This shaft carries a reception robot's pointing arm, and positions run along it from the robot's middle. Two bearings of 15 mm bore and 7 mm width begin at 161 and 189 mm in a housing that ends at 200; inboard sit an encoder rotor of 15 mm bore and, from 131 to 148 mm, a slipping gear between two rings that must turn with the shaft, each with a 15 mm hole and a flat 6.5 mm off centre, then a disc spring of 14.2 mm bore and two M14 x 1 nuts, 15.4 mm together. The arm's 38 mm hub seats at 209 mm with a 14 mm bore and four M4 screws on a 26 mm circle, an 8 mm cable socket enters the shaft's end, and fixed stop pins at 24 mm radius reach out to 206 mm; the arm brings 35 N m of bending and 4.2 N m of torque, indoors, on 600 shafts a year.

Bending governs. At the outer bearing a 15 mm section with an 8 mm bore has a modulus of 305 mm³, so 35 N m gives 115 MPa. C45 carries that easily, and its threads and flat stand repeated clamping.

Shaft and flange are turned from one bar, so no joint between them can work loose. An 18 mm shoulder bears on the outer bearing at 196 mm. The 38 mm flange runs from 201 to 209 mm, 1 mm clear of the housing, and is tapped through its full 8 mm for the arm's screws. A 2 mm spigot centres the hub.

A press-fit hole in the flange's rim takes a 6 mm pin, which meets the fixed stops. The inner end steps down to 14 mm for the nuts, and one milled flat runs from there past both rings. The bore goes right through for the arm's cable. Blackening protects the steel without changing the fits.

CAD program (build123d, mm):

```python
"""Shoulder shaft."""

import math
from build123d import *

HUB_D = 38
PLATE_T = 4.76
EDGE = 0.5
PIN_FIT = 0.03
FACE_WIDTH = 6
SHAFT_D, SHAFT_BORE, SHAFT_FLAT, SHAFT_X0, FLANGE_X0, FLANGE_X1, FLANGE_PCD, SPIGOT_D = 15, 8, 14, 114, 201, 209, 26, 14
BEARING_W = 7
SHOULDER_BEARING_X = (161, 189)
CLUTCH_X = 136.5
FRICTION_T = 1
RING_T = PLATE_T
RING_LAP = 3
ARM_PIN_D = 6
DOWN = (Align.CENTER, Align.CENTER, Align.MAX)


def sin(degrees):
    return math.sin(math.radians(degrees))


def cos(degrees):
    return math.cos(math.radians(degrees))


def ring_of(d, count, start=0):
    return [(d / 2 * cos(start + 360 * k / count), d / 2 * sin(start + 360 * k / count)) for k in range(count)]


def bores(places, d, depth):
    """Round holes in the part that is being built, each going down its place's z."""
    with Locations(*places):
        Cylinder(d / 2, depth, align=DOWN, mode=Mode.SUBTRACT)


def turned_line(steps, way, edge):
    """The (r, z) corners of steps (diameter, from, to) outside (1) or in a bore (-1), with the free edges broken."""
    points = []
    for k, (d, z0, z1) in enumerate(steps):
        for z, near, toward in ((z0, steps[k - 1] if k else None, 1), (z1, steps[k + 1] if k + 1 < len(steps) else None, -1)):
            free = edge and (near is None or way * (d - near[0]) > 4 * edge)
            points += [(d / 2 - way * edge, z), (d / 2, z + toward * edge)][::toward] if free else [(d / 2, z)]
    return points


def turned(outside, inside=(), edge=EDGE):
    """A round piece along z."""
    core = turned_line(inside, -1, edge) if inside else [(0, outside[0][1]), (0, outside[-1][2])]
    with BuildPart() as piece:
        with BuildSketch(Plane.XZ):
            Polygon(*turned_line(outside, 1, edge), *core[::-1], align=None)
        revolve(axis=Axis.Z)
    return piece.part


def radial(r, z, angle=0):
    """A place on a round face, with its z pointing out."""
    return Rot(0, 0, angle) * Pos(r, 0, z) * Rot(0, 90, 0)


RING_X = (CLUTCH_X - FRICTION_T - RING_T, CLUTCH_X + FACE_WIDTH + FRICTION_T)  # the clutch's two pressure rings
THREAD_X = RING_X[0] + RING_LAP
SHOULDER_SHAFT = [(14, SHAFT_X0, THREAD_X), (SHAFT_D, THREAD_X, SHOULDER_BEARING_X[1] + BEARING_W), (18, SHOULDER_BEARING_X[1] + BEARING_W, FLANGE_X0),
                  (HUB_D, FLANGE_X0, FLANGE_X1), (SPIGOT_D - 0.05, FLANGE_X1, FLANGE_X1 + 2)]  # M14 x 1 on its end
FLAT_X = RING_X[1] + RING_T + 0.5
FLANGE_SCREWS, FLANGE_PIN = ring_of(FLANGE_PCD, 4, 45), radial(HUB_D / 2, (FLANGE_X0 + FLANGE_X1) / 2)


def clutch_flat(z0, z1, d=SHAFT_D, flat=SHAFT_FLAT):
    """The flat that drives a clutch's pressure rings, in the part that is being built."""
    with Locations((flat - d / 2, 0, z0)):
        Box(5, d, z1 - z0, align=(Align.MIN, Align.CENTER, Align.MIN), mode=Mode.SUBTRACT)


with BuildPart() as shaft:
    add(turned(SHOULDER_SHAFT, [(SHAFT_BORE, SHAFT_X0, FLANGE_X1 + 2)]))
    clutch_flat(SHAFT_X0, FLAT_X)
    bores([Pos(x, y, FLANGE_X1) for x, y in FLANGE_SCREWS], 4, FLANGE_X1 - FLANGE_X0)
    bores([FLANGE_PIN], ARM_PIN_D - PIN_FIT, 10)

result = shaft.part
```
